The underside of a robot's wrist has a field of four M5 threads, 58 × 50 mm apart, which needs a flat, removable cover. Take the field's centre as datum, x to the rear and y to the near side. A grease nipple stands at x = 7, y = −7 mm; it is 13 mm across and 10.5 high, and a grease gun must still grip its head, which begins 5.8 mm above the face. A round reducer of 133 mm diameter has its centre at x = −107, y = −19 mm. The flat face ends about 38 mm from the datum to the rear and to the near side. The cover bears no load, but is wiped down often. 100 robots a year have one each.

Nothing loads this cover, so the cheapest flat piece will do: mild steel sheet, 3.04 mm thick, cut by laser. It is small enough to be tumbled, which takes the burr off all its edges at once, and is then powder coated against wiping water.

It measures 74 × 66 mm with 4 mm corners. That leaves 8 mm from each screw's centre to the edge, and 3.5 mm between the plate and the reducer at their nearest. Four 5.5 mm holes take the M5 screws.

A 20 mm hole surrounds the nipple. It leaves room round the nipple's hexagon, which is 13 mm across its corners, and because the sheet is only 3 mm thick, the nipple's head stands clear above it. The bearings can be greased with the cover in place.

CAD program (OpenSCAD, mm):

```openscad
// Wrist plate. x points to the rear, y to the near side, and z down from the
// wrist's face, z = 0; the centre of the four threads lies at (-33, 19).

$fn = 96;

CLEAR_5 = 5.5;
SHEET = 3.04;
eps = 0.01;

function grid(xs, ys) = [for (x = xs, y = ys) [x, y]];
function pair(apart) = [-apart / 2, apart / 2];

WRIST_NIPPLE = [-26, 12];
WRIST_PLATE = [74, 66];
WRIST_PLATE_AT = [-33, 19];
WRIST_PLATE_SCREWS = grid(pair(58), pair(50));

module rectangle_rounded(size, r) {
    offset(r = r)
        square([size[0] - 2 * r, size[1] - 2 * r], center = true);
}

module plate() {
    difference() {
        translate(WRIST_PLATE_AT)
            linear_extrude(height = SHEET)
                rectangle_rounded(WRIST_PLATE, 4);

        for (at = WRIST_PLATE_SCREWS)
            translate([WRIST_PLATE_AT[0] + at[0], WRIST_PLATE_AT[1] + at[1], -eps])
                cylinder(d = CLEAR_5, h = SHEET + 2 * eps);

        translate([WRIST_NIPPLE[0], WRIST_NIPPLE[1], -eps])
            cylinder(r = 10, h = SHEET + 2 * eps);
    }
}

plate();
```
